Customers bolt shelves to the top of a carrier robot with M8 screws. The top is a 3 mm plastic cover lying on an 8 mm aluminium plate, and the plastic must not be crushed. Design the threaded point they screw into.

Datum: the plate's top face.
- Plate: a 14.5 mm hole, in a pocket of 38 mm diameter and 2 mm depth.
- Cover: a 27 mm hole; its top face is at +3 mm.
- A sponge washer, 36 x 18 x 3 mm, lies in the pocket and must be squeezed to 2 mm.
- Load: up to 380 N down, plus the pull of the tightened M8 screw.
- Spilled drinks must neither pass through nor rust it.
- It is fitted before the cover, and must be held against turning.
- Below the plate, 30 mm is free.
- 600 a year.

The shelf has to press on metal, so the head is 3 mm high and ends flush with the cover. It is a 22 mm hexagon: a spanner holds it during fitting, and its corners still clear the 27 mm hole.

Below the head, an 18 mm shoulder, 2 mm high, seats on the pocket's floor. It carries the 380 N at about 4 MPa and sets the washer's squeeze to exactly 2 mm.

The shank is threaded M14 x 1.5 for a nut under the plate. That size leaves about 2 mm of wall round the M8 thread inside. The M8 thread is 16 mm deep and blind, with about 3 mm of metal under the drill's point, so a spill stays in it.

Stainless steel 303 resists the drinks and cuts freely. The part is turned from hexagon bar, which brings the head's flats with it.

The part in build123d (millimetres):

```python
"""Load insert. Its shoulder seats on the load plate and its head ends flush with the cap, so that nothing bolted to it crushes the plastic. Its thread is blind, against spills."""

import math
from build123d import *

WALL = 3
INSERT_THREAD = 14
INSERT_AF = 22
INSERT_SHANK = 23
INSERT_DEPTH = 16
SEAL = (36, 18, 3)
SEAL_POCKET = (38, 2)
PITCH = {3: 0.5, 4: 0.7, 5: 0.8, 6: 1, 8: 1.25}
TAP_DRILL = {3: 2.5, 4: 3.3, 5: 4.2, 6: 5, 8: 6.8}


def drilled_depth(size, depth):
    return depth + 4 * PITCH[size]


def blind_thread(size, depth):
    """A tapped blind hole with its chamfer and the drill's point, from z = 0 downward."""
    core, deep = TAP_DRILL[size] / 2, drilled_depth(size, depth)
    point = core / math.tan(math.radians(59))
    with BuildPart() as hole:
        with BuildSketch(Plane.XZ):
            Polygon((0, 0), (size / 2 + 0.3, 0), (size / 2, -0.3), (size / 2, -depth), (core, -depth), (core, -deep), (0, -deep - point), align=None)
        revolve(axis=Axis.Z)
    return hole.part


def turned(*profile):
    """A body of revolution about z, from (radius, z) corners."""
    with BuildPart() as body:
        with BuildSketch(Plane.XZ):
            Polygon(*profile, align=None)
        revolve(axis=Axis.Z)
    return body.part


def hexagon(across):
    with BuildSketch() as section:
        RegularPolygon(across / 2, 6, major_radius=False)
    return section.sketch


thread, shoulder, seat = INSERT_THREAD / 2, SEAL[1] / 2, -SEAL_POCKET[1]
with BuildPart() as insert:
    extrude(hexagon(INSERT_AF), amount=WALL)
    add(turned((0, -INSERT_SHANK), (thread - 1, -INSERT_SHANK), (thread, 1 - INSERT_SHANK), (thread, seat), (shoulder, seat), (shoulder, 0), (0, 0)))
    with Locations((0, 0, WALL)):
        add(blind_thread(8, INSERT_DEPTH), mode=Mode.SUBTRACT)

result = insert.part
```
